We need a drive shaft for the inside of a robot's forearm, 800 a year. It turns a gearbox at up to 4,600 rpm with 1.2 N m at peak.

Measure from the shaft's rear end. An aluminium pulley with a 27.8 mm bore sits on the first 20 mm. A steel spline socket, also with a 27.8 mm bore, sits on the last 20 mm, up to the shaft's front end at 316 mm, and reaches on beyond it. Neither may shift or rattle, and the pulley gets warm.

A second shaft runs through this one. It is 18 mm across and carries a socket of 21 mm, which has to pass right through at assembly. From outside, the shaft enters through a 41 mm hole in the forearm. It runs dry and has no bearing of its own between its two ends.

The 21 mm socket has to pass, so the bore is 24 mm, which leaves 1.5 mm all round. Ground tube of 28 x 24 mm is sold as shafting, straight and round enough for this speed, so I saw it to 316 mm and machine only its ends.

Each end is reground over 21 mm, slightly more than its hub covers. The rear end is 27.86 mm and so 0.06 mm tight in the pulley; the front end is 27.84 mm and 0.04 mm tight in the socket. The pulley gets more because aluminium grows away from steel as it warms: 60 °C costs about 0.02 mm on this diameter.

Pressed hubs carry the torque without keys, so no keyway weakens the 2 mm wall or upsets the balance. The middle keeps its 28 mm as bought. Chamfers of 0.3 mm start the hubs.

The part in CadQuery (millimetres):

```python
"""Outer tube, along z: its rear end lies at z = 1, its front end at z = 317."""

import cadquery as cq

TIGHT = 0.04
TIGHTER = 0.06
SPLINE_GAP = 2
TUBES = {"outer": (28, 24)}  # ground, as sold
TUBE_SEATS = {"outer": 27.8}  # the bores of the hubs that are pressed on their reground ends


def seated_tube(name, low, high):
    """Its ends are ground for the pulley at the rear and the socket at the front."""
    outer, bore = TUBES[name]
    seat, rear, front = TUBE_SEATS[name], low + SOCKET_L + 1, high - SOCKET_L - 1
    return (
        cq.Workplane("XY", origin=(0, 0, low))
        .circle((seat + TIGHTER) / 2)
        .extrude(rear - low)
        .faces(">Z")
        .workplane()
        .circle(outer / 2)
        .extrude(front - rear)
        .faces(">Z")
        .workplane()
        .circle((seat + TIGHT) / 2)
        .extrude(high - front)
        .faces(">Z")
        .workplane()
        .hole(bore)
        .faces("<Z or >Z")
        .edges()
        .chamfer(0.3)
    )


SOCKET_L = 20
OUTER_STUB_X = 319
OUTER_END = OUTER_STUB_X - SPLINE_GAP

result = seated_tube("outer", 1, OUTER_END)
```
